- Guards the ground output shaft end of a gearbox from knocks and dirt between factory and installation.
- Shaft: 35 mm across, 80 mm long from its shoulder to its end.
- A key is already fitted: 10 mm wide, 70 mm long, centred on that length and standing 3 mm above the shaft.
- A fixed face lies 5 mm behind the shoulder.
- Pushed on and pulled off by hand, without tools, and must not mark the shaft. It has to stay on during transport.
- Thrown away or reused by the customer, so it must be cheap.
- 3,000 a year.

A soft cap in LDPE won't mark a ground shaft and stretches enough to grip it. It is injection-moulded with an even 1.2 mm wall and 0.6° of draft, so it strips off the core.

A plain bore would grip too hard or not at all as sizes vary. So the wall stands at least 0.9 mm off the shaft and three inner ribs do the holding. Near the closed end they reach 0.26 mm inside the shaft's surface, and the wall bows between them. Toward the mouth the draft opens them clear of the shaft, so the cap starts easily and grips only over about the last 25 mm.

A channel along one side clears the key. A 5 mm hole in the end lets air out as the cap goes on. The mouth has a 48.5 mm lip to pull on.

The model, in FreeCAD:

```python
"""Shaft protector."""

import math

import FreeCAD as App
import Part
from FreeCAD import Vector

END_D = 35
END_L = 80
KEY_WIDTH, KEY_IN_HUB = 10, 3.3  # DIN 6885
CAP_WALL, CAP_LIP_D, CAP_DRAFT, CAP_BLEND, CAP_VENT_D = 1.2, 48.5, 0.6, 1.5, 5
CAP_PLAY, CAP_RIB_R, CAP_GRIP = 0.9, 2, 0.26  # three ribs grip the shaft, and the wall bows between them


def channel_outline(x, y, radius, z):
    """The key channel's outline at height z, from the axis out to x and y to each side, with rounded outer corners."""
    k = radius * (1 - math.sqrt(0.5))
    a, b = Vector(0, -y, z), Vector(x - radius, -y, z)
    c, d = Vector(x, radius - y, z), Vector(x, y - radius, z)
    e, f = Vector(x - radius, y, z), Vector(0, y, z)
    return Part.Wire([
        Part.LineSegment(a, b).toShape(),
        Part.Arc(b, Vector(x - k, k - y, z), c).toShape(),
        Part.LineSegment(c, d).toShape(),
        Part.Arc(d, Vector(x - k, y - k, z), e).toShape(),
        Part.LineSegment(e, f).toShape(),
        Part.LineSegment(f, a).toShape(),
    ])


def cap_form(wall):
    """The protector's inside, or with wall its outside: round the shaft end and its key."""
    slope = math.tan(math.radians(CAP_DRAFT))
    r, flare = END_D / 2 + CAP_PLAY + wall, END_L * slope
    form = Part.makeCone(r + flare, r, END_L + wall)
    top_edge = [e for e in form.Edges if e.BoundBox.ZMin > END_L / 2]
    form = form.makeFillet(0.6 + wall / 2, top_edge)

    # channel for the key
    x, y, radius = r + KEY_IN_HUB + flare, KEY_WIDTH / 2 + 0.2 + wall + flare, 1 + wall
    height = END_L - 3 + wall
    inset = height * slope
    channel = Part.makeLoft([
        channel_outline(x, y, radius, 0),
        channel_outline(x - inset, y - inset, radius - inset, height),
    ], True, True)
    form = form.fuse(channel).removeSplitter()

    if not wall:
        rib = Part.makeCone(CAP_RIB_R - flare, CAP_RIB_R, END_L, Vector(END_D / 2 - CAP_GRIP + CAP_RIB_R, 0, 0))
        form = form.cut([rib.rotated(Vector(0, 0, 0), Vector(0, 0, 1), angle) for angle in (60, 180, 300)])
    return form


r = END_D / 2 + CAP_PLAY + CAP_WALL + 0.75
lip = Part.makeCone(CAP_LIP_D / 2, CAP_LIP_D / 2 - 0.2, CAP_WALL)
lip = lip.fuse(Part.makeCylinder(r, 2 * CAP_BLEND - CAP_WALL, Vector(0, 0, CAP_WALL))).removeSplitter()
inner_corner = [e for e in lip.Edges
                if abs(e.CenterOfMass.z - CAP_WALL) < 0.01 and e.Length < 2 * math.pi * (r + 0.1)]
lip = lip.makeFillet(CAP_BLEND, inner_corner)

cap = cap_form(CAP_WALL).fuse(lip).removeSplitter()
cap = cap.cut(cap_form(0))
cap = cap.cut(Part.makeCylinder(CAP_VENT_D / 2, END_L + 2 * CAP_WALL))

result = cap.removeSplitter()
Part.show(result)
```
